A tracked robot carries two batteries side by side on its aluminium hull floor. One stop at each end of the pair keeps them from sliding. 80 are needed a year.

Sizes are from the axis of the upright M8 rod that pulls the hold-down strap onto the batteries. The rod stands midway across the hull.
- The batteries' end faces are 12.7 mm from the axis; their outer sides are 168.25 mm either side of it.
- A 4 mm foam strip, squeezed to 2.7 mm and bent on a 4 mm inner radius, lies between stop and batteries.
- The stop anchors the rod's lower end, which reaches to 1 mm above the floor.
- The hull is 366 mm wide inside. Floor rails end 15 mm behind the axis.
- The batteries weigh 24 kg each, and the robot climbs 35° stairs.
- The rear stop also takes the lug of the battery's bond to the hull, on an M6 bolt.

On the stairs both batteries press on one stop with 48 × 9.81 × sin 35° = 270 N, and they must not creep sideways either. So the stop is a shallow U: a 20 mm wide bar with a 9 mm arm round each outer corner, reaching 17 mm along the battery's side.

It is laser cut from 12 mm 6061-T6, which welds to the aluminium floor. The thickness comes from the rod: 11 mm of M8 thread are engaged. The bar's faces lie 10 mm either side of the rod, which leaves the foam its 2.7 mm and clears the floor rails by 5 mm. The inner corners have an 8 mm radius, the outside of the bent foam.

The length of 360 mm leaves 3 mm to each hull side. An M6 thread 60 mm from the middle takes the bond lug. Both stops have it, so there is one piece to cut.

The model, in build123d:

```python
"""Battery stop."""

from math import asin, atan2, cos, degrees, dist, radians, sin
from build123d import *

def polar(length, angle, start=(0, 0)):
    return (start[0] + length * cos(radians(angle)), start[1] + length * sin(radians(angle)))


def heading(a, b):
    return degrees(atan2(b[1] - a[1], b[0] - a[0]))


SIDE_T = 12
BATTERY = (168, 260, 208)
BAR_W = 20
BATTERY_X = BATTERY[0] / 2 + 0.25
LINER_GAP = 2.7
STOP_X = BATTERY_X + BATTERY[0] / 2 + LINER_GAP
HULL_BOND = (-60, -1)  # on the rear battery stop


def wrapped(*discs):
    """The outline of a band drawn anticlockwise round discs (x, y, radius); it leaves a disc of negative radius outside."""
    runs = tangents(discs)
    edges = []
    for (x, y, r), (_, arrive, before), (leave, ahead, after) in zip(discs, runs[-1:] + runs[:-1], runs):
        if r:
            turn = (after - before) % 360 if r > 0 else -((before - after) % 360)
            edges.append(Edge.make_three_point_arc(arrive, polar(r, before + turn / 2, (x, y)), leave))
        edges.append(Edge.make_line(leave, ahead))
    return Face(Wire(edges))


def tangents(discs):
    """From each disc to the next: start, end and the direction of the outward normal."""
    runs = []
    for a, b in zip(discs, [*discs[1:], discs[0]]):
        normal = heading(a, b) - 90 + degrees(asin((a[2] - b[2]) / dist(a[:2], b[:2])))
        runs.append((polar(a[2], normal, a), polar(b[2], normal, b), normal))
    return runs


def rounded(*points):
    """An anticlockwise polygon of (x, y) or (x, y, corner radius)."""
    discs = []
    for a, p, b in zip([points[-1], *points], points, [*points[1:], points[0]]):
        turn = (heading(p, b) - heading(a, p) + 180) % 360 - 180
        r = (p[2] if len(p) > 2 else 0) * (1 if turn > 0 else -1)
        discs.append((*polar(r / cos(radians(turn / 2)), heading(a, p) + 90 + turn / 2, p), r))
    return wrapped(*discs)


def mirrored(points):
    """A right half, listed from bottom to top, and its left half."""
    return [*points, *((-p[0], *p[1:]) for p in reversed(points))]


def level(z):
    return Plane.XY.offset(z)


def bosses(face, d, height, points=((0, 0),), mode=Mode.ADD):
    with Locations(*[face.location * Pos(*p) for p in points]):
        Cylinder(d / 2, abs(height), align=(Align.CENTER, Align.CENTER, Align.MIN if height > 0 else Align.MAX), mode=mode)


def holes(face, d, depth, points=((0, 0),)):
    bosses(face, d, -depth, points, Mode.SUBTRACT)


def raise_by(outline, height, face=Plane.XY, mode=Mode.ADD):
    extrude(face * outline, amount=height, dir=face.z_dir, mode=mode)


x, y = STOP_X, BAR_W / 2
with BuildPart() as stop:
    raise_by(rounded(*mirrored([(x + 9, -y, 2), (x + 9, y + 20, 2), (x, y + 20, 2), (x, y, 8)])), SIDE_T)
    holes(level(SIDE_T), 8, SIDE_T)
    holes(level(SIDE_T), 6, SIDE_T, [HULL_BOND])  # the lug's seat is left bare

result = stop.part
```
